Propeller end of a submerged motor pod, 240 a year. Distances run from the motor sleeve's end toward the propeller; all is centred on the shaft.

- Sleeve: 86 outside, 78 bore, with an O-ring in its mouth.
- Four M4 tie bolts on a 71 circle; their heads bear on this part at 7, through bonded sealing washers 1 thick.
- Brush gear: 57.6 across, back face at 22, two M3 screws on a 44 circle.
- Bearing 6000 (26 x 8) at 35 to 43, fixed. It takes 298 N toward the propeller.
- Two shaft seals 10 x 22 x 7, outer face at 58. The shaft is 10 mm there.
- Guard plate: 8 thick, back face at 60, 22.3 bore, three M4 screws on a 35 circle. A stone can press 800 N on the guard's rim, 65 from the axis.
- Propeller hub from 71.

Silt and fishing line must stay off the seals.

The shaft's fixed bearing and its seals sit here, and its other bearing in the pod's nose, beyond the sleeve, so spigot, bearing seat and seal seat are turned in one chucking from 6061-T6. The cone follows in soft jaws. Then the bolt pockets are milled and the holes drilled.

The bearing seat is 0.01 mm tight, and a shoulder behind it takes the 298 N. The 22 mm seal seat is 14 mm long, for both seals. Beyond it the shaft passes a bore of 10.3 mm, 10 mm long; that 0.15 mm gap, filled with grease, holds off silt and line: common fishing line is 0.2 to 0.4 mm thick, and through the 0.5 mm gap of an 11 mm bore it could be wound in as far as the seals. The bore is turned in the same chucking as the bearing seat, so that the shaft runs clear of it.

Outside, the cone falls from 86 to 48 mm, just wide enough for the guard's screws and a flat face to bear the rim load. A 22 mm pilot centres the guard plate.

The tie bolts' heads lie in open pockets 10 mm wide. Between these and the 58 mm brush room 1.5 mm of wall remains.

The model, in FreeCAD:

```python
"""Pod tail. z runs along the shaft toward the propeller; the sleeve's end is at z = 20."""

import math
import FreeCAD as App
import Part
from FreeCAD import Vector

POD_R, SLEEVE_BORE = 43, 78
SLEEVE_END = 20
CONE_END = 73
TAIL_END = 80
NECK_R = 24
PILOT_D = 22
SPIGOT_L, SPIGOT_R = 6, SLEEVE_BORE / 2 - 0.06  # with room for zinc and anodising; the pod's inside
BEARING_OD = 26
BEARING_W = 8
TAIL_BEARING = 55
PRESS = 0.01
SEAL_OD = 22
SEAL_FLOOR = 78
TAIL_ROOM_R = 29
BRUSH_FLOOR = 42
TIE_R = 35.5
TIE_SEAT = 27
TIE_POCKET_D = 10
BRUSH_SCREW_R, SPIDER_SCREW_R = 22, 17.5
SPIDER_T = 8
SIDES = (1, -1)  # either side of the shaft
X, Z = Vector(1, 0, 0), Vector(0, 0, 1)


def polar(r, angle):
    return r * math.cos(math.radians(angle)), r * math.sin(math.radians(angle))


def turned(points):
    """A solid of revolution around z from (radius, z) points."""
    outline = Part.makePolygon([Vector(r, 0, z) for r, z in points + points[:1]])
    return Part.Face(outline).revolve(Vector(), Z, 360)


TAIL_FACE = SLEEVE_END - SPIGOT_L
PILOT_END = TAIL_END + SPIDER_T
SEAT_R = BEARING_OD / 2
TAIL_SPIGOT = [(SPIGOT_R - 0.5, TAIL_FACE), (SPIGOT_R, TAIL_FACE + 1), (SPIGOT_R, SLEEVE_END), (POD_R - 0.5, SLEEVE_END), (POD_R, SLEEVE_END + 0.5)]
TAIL_CONE = [(PILOT_D / 2 - 0.5, PILOT_END), (PILOT_D / 2, PILOT_END - 0.5), (PILOT_D / 2, TAIL_END), (NECK_R, TAIL_END), (NECK_R, CONE_END), (POD_R, SLEEVE_END + 2)]
TAIL_ROOM = [(TAIL_ROOM_R + 2.5, TAIL_FACE), (TAIL_ROOM_R, TAIL_FACE + 4), (TAIL_ROOM_R, BRUSH_FLOOR), (SEAT_R + 3, BRUSH_FLOOR), (SEAT_R + 3, TAIL_BEARING - 3),
             (SEAT_R - PRESS / 2, TAIL_BEARING), (SEAT_R - PRESS / 2, TAIL_BEARING + BEARING_W), (SEAL_OD / 2 + 0.4, TAIL_BEARING + BEARING_W), (SEAL_OD / 2, TAIL_BEARING + BEARING_W + 1), (SEAL_OD / 2, SEAL_FLOOR)]
PASSAGE_D = 10.3  # a gap full of grease, narrower than fishing line, keeps silt and line from the seals
TIE_HOLES = [polar(TIE_R, 90 * k) for k in range(4)]
BRUSH_HOLES = [(0, s * BRUSH_SCREW_R) for s in SIDES]
SPIDER_HOLES = [polar(SPIDER_SCREW_R, 60 + 120 * k) for k in range(3)]
PITCHES = {3: 0.5, 4: 0.7, 5: 0.8, 6: 1, 8: 1.25}


def tapped(d, thread):
    """A blind tapped hole below z = 0: the thread, three pitches of core hole and the drill's point."""
    core, depth = (d - PITCHES[d]) / 2, thread + 3 * PITCHES[d]
    return turned([(0, 0), (d / 2, 0), (d / 2, -thread), (core, -thread), (core, -depth), (0, -depth - core * math.tan(math.radians(31)))])


def tie_pocket():
    """The pocket on +x, round at the tie and open to the outside."""
    r, outside = TIE_POCKET_D / 2, TIE_R + TIE_POCKET_D
    start, end = Vector(TIE_R, r, TIE_SEAT), Vector(TIE_R, -r, TIE_SEAT)
    arc = Part.Arc(start, Vector(TIE_R - r, 0, TIE_SEAT), end).toShape()
    sides = Part.makePolygon([end, Vector(outside, -r, TIE_SEAT), Vector(outside, r, TIE_SEAT), start])
    return Part.Face(Part.Wire([arc] + sides.Edges)).extrude(Vector(0, 0, CONE_END - TIE_SEAT))


tail = turned(TAIL_SPIGOT + TAIL_CONE[::-1] + [(PASSAGE_D / 2, PILOT_END), (PASSAGE_D / 2, SEAL_FLOOR)] + TAIL_ROOM[::-1])
pocket = tie_pocket()
for k in range(len(TIE_HOLES)):
    tail = tail.cut(pocket.rotated(Vector(), Z, 90 * k))
for x, y in TIE_HOLES:
    tail = tail.cut(Part.makeCylinder(4.5 / 2, TIE_SEAT, Vector(x, y, 0)))
for x, y in SPIDER_HOLES:
    tail = tail.cut(tapped(4, 10).translated(Vector(x, y, TAIL_END)))
for x, y in BRUSH_HOLES:
    tail = tail.cut(tapped(3, 7).rotated(Vector(), X, 180).translated(Vector(x, y, BRUSH_FLOOR)))

result = tail.removeSplitter()
Part.show(result)
```
